- Job: fixes the pedestal of a small robot arm to a workbench, so that the pedestal can be taken off without touching the bench screws.
- Datum: the common centre of both hole patterns.
- Bench below: M6 threads on a 50 mm grid; use the four at ±75 mm lengthwise and ±150 mm crosswise.
- Pedestal foot above: four 6.6 mm holes at ±62 mm lengthwise and ±125 mm crosswise. Its flange is 6 mm thick, reaches ±133 mm crosswise, and comes with M6 × 14 screws.
- Load: 23 kg of robot; in a crash, 250 N m about the vertical.
- Room on the bench: 380 × 380 mm.
- Dry hall, some oil film. 300 a year.

The two patterns have to stay independent, so the bench screws must lie outside the foot. At 150 mm their 10 mm heads begin at 145 mm, 12 mm clear of the flange.

I mill it from 6061-T6 plate, 332 × 340 × 10 mm. The foot's screws reach 14 − 6 = 8 mm into it, so M6 threads right through the 10 mm give 1.3 diameters of grip, and no nuts are needed underneath. The bench holes are plain 6.6 mm.

In a crash each foot screw sees 250 N m / (4 × 0.140 m) = 450 N sideways and each bench screw 370 N, which clamped M6 screws hold by friction. The aluminium stays bare. Corners have a 5 mm radius and the outer edges a 0.5 mm chamfer, because people lift it by hand.

CAD program (FreeCAD, mm):

```python
"""Bench plate. x runs lengthwise, y crosswise, and z up from the underside; the common centre of both hole patterns lies at x = -6, y = 0."""

import FreeCAD as App
import Part
from FreeCAD import Vector

EDGE = 0.5  # chamfer of edges that a hand or cable meets
CLEAR = {2: 2.4, 2.5: 2.9, 3: 3.4, 4: 4.5, 5: 5.5, 6: 6.6, 8: 9}
SOLE_X = (-68, 56)
SOLE_PITCH = 250
SOLE_SCREW = 6
SOLE_SCREWS = [(x, y) for x in SOLE_X for y in (-SOLE_PITCH / 2, SOLE_PITCH / 2)]
BENCH_X, BENCH_W, BENCH_T, BENCH_R = (-172, 160), 340, 10, 5
BENCH_GRID = 50  # of the bench's M6 holes
BENCH_HOLES = [(sum(BENCH_X) / 2 + i * BENCH_GRID, k * BENCH_GRID) for i in (-1.5, 1.5) for k in (-3, 3)]


def drill(part, spots, d, depth):
    return part.cut([Part.makeCylinder(d / 2, depth, Vector(x, y, 0)) for x, y in spots])


def rims(part, *heights):
    return [e for e in part.Edges if any(abs(e.CenterOfMass.z - z) < 1e-4 for z in heights)]


plate = Part.makeBox(BENCH_X[1] - BENCH_X[0], BENCH_W, BENCH_T, Vector(BENCH_X[0], -BENCH_W / 2, 0))
corners = [e for e in plate.Edges if abs(e.CenterOfMass.z - BENCH_T / 2) < 1e-4]
plate = plate.makeFillet(BENCH_R, corners)
plate = plate.makeChamfer(EDGE, rims(plate, 0, BENCH_T))
plate = drill(plate, SOLE_SCREWS, SOLE_SCREW, BENCH_T)
plate = drill(plate, BENCH_HOLES, CLEAR[6], BENCH_T)

result = plate
Part.show(result)
```
